This panel closes the underside of a small indoor robot's hull and carries its 0.58 kg battery through 2 g knocks. It rests on 18 mm inward flanges of the folded hull sides, between walls whose inner faces stand 195 mm apart across and 290 mm lengthwise, with 1.5 mm inside bend radii; for 15 mm either side of the centre line the end walls have no flange or bend. Measured from the panel's centre, x across and y rearward, M4 screws come up through the flanges at (±87, ±60) and (±60, ±134.5), and two more go up at (0, ±138) into threaded joining strips that stand on the panel. The battery's clamp is screwed down with M4 at (±16, -22) and (±16, 72). Every screw has to go in from one side, without a nut being held behind it. We need 200 a year.

The load is small, about 11 N from the battery in a 2 g knock, so 2 mm aluminium 5052 is stiff enough and keeps the weight down. It is a flat laser-cut blank.

The main outline is 191 x 286 mm, 2 mm short of the walls all round, so that its edge clears the 1.5 mm bends. Where the end walls have no bend, a 26 mm wide tongue runs on to 0.3 mm from the wall and closes most of the opening there.

Threads cut in 2 mm sheet would have fewer than three turns of M4. The eight flange screws and four clamp screws therefore get 5.4 mm holes for self-clinching nuts, so no loose nut has to be held. The flange holes sit 8.5 mm from the panel's edge. The two end screws find their thread in the strips, so those holes are plain, 4.5 mm.

The part in CadQuery (millimetres):

```python
"""Floor."""

import cadquery as cq

SIDES = (1, -1)  # right, left
ENDS = (-1, 1)  # front, rear
M4_CLEAR = 4.5
CLINCH_HOLE = 5.4  # M4 self-clinching nut
HULL_W = 198
HULL_L = 293
WALL = 1.5
WALL_X = HULL_W / 2
WALL_Y = HULL_L / 2
INSIDE_X, INSIDE_Y = WALL_X - WALL, WALL_Y - WALL
FLOOR_T, FLOOR_GAP, FLOOR_R, TONGUE_GAP = 2, 2, 2, 0.3
FLOOR_SCREW_INSET, FLOOR_SCREW_SPAN = 12, 60
FLOOR_SCREWS = [(x, end * y) for end in ENDS for x, y in ((WALL_X - FLOOR_SCREW_INSET, FLOOR_SCREW_SPAN), (FLOOR_SCREW_SPAN, WALL_Y - FLOOR_SCREW_INSET))]
END_SCREW_Y = 138


def corners(centre, grid):
    return [(centre[0] + a * grid[0] / 2, centre[1] + b * grid[1] / 2) for a in ENDS for b in ENDS]


STRIP_W = 26
PACK_W = 70
PACK_Y = 25
CLAMP_PLAY = 0.5
CLAMP_Y = PACK_W / 2 + CLAMP_PLAY + WALL
CLAMP_SCREW_GRID = (32, 2 * (CLAMP_Y + 10))
CLAMP_SCREWS = corners((0, PACK_Y), CLAMP_SCREW_GRID)
FLOOR_NUTS = [(side * x, y) for side in SIDES for x, y in FLOOR_SCREWS]
STRIP_SCREWS = [(0, end * END_SCREW_Y) for end in ENDS]


def rounded_plate(width, length, radius):
    return (
        cq.Workplane("XY")
        .box(width, length, FLOOR_T, centered=(True, True, False))
        .edges("|Z")
        .fillet(radius)
    )


floor = rounded_plate(2 * (INSIDE_X - FLOOR_GAP), 2 * (INSIDE_Y - FLOOR_GAP), FLOOR_R)
floor = floor.union(rounded_plate(STRIP_W, 2 * (INSIDE_Y - TONGUE_GAP), FLOOR_R / 2))  # tongues where the end walls have no bend
for places, d in ((FLOOR_NUTS + CLAMP_SCREWS, CLINCH_HOLE), (STRIP_SCREWS, M4_CLEAR)):
    floor = floor.faces(">Z").workplane(origin=(0, 0, FLOOR_T)).pushPoints(places).hole(d)

result = floor
```
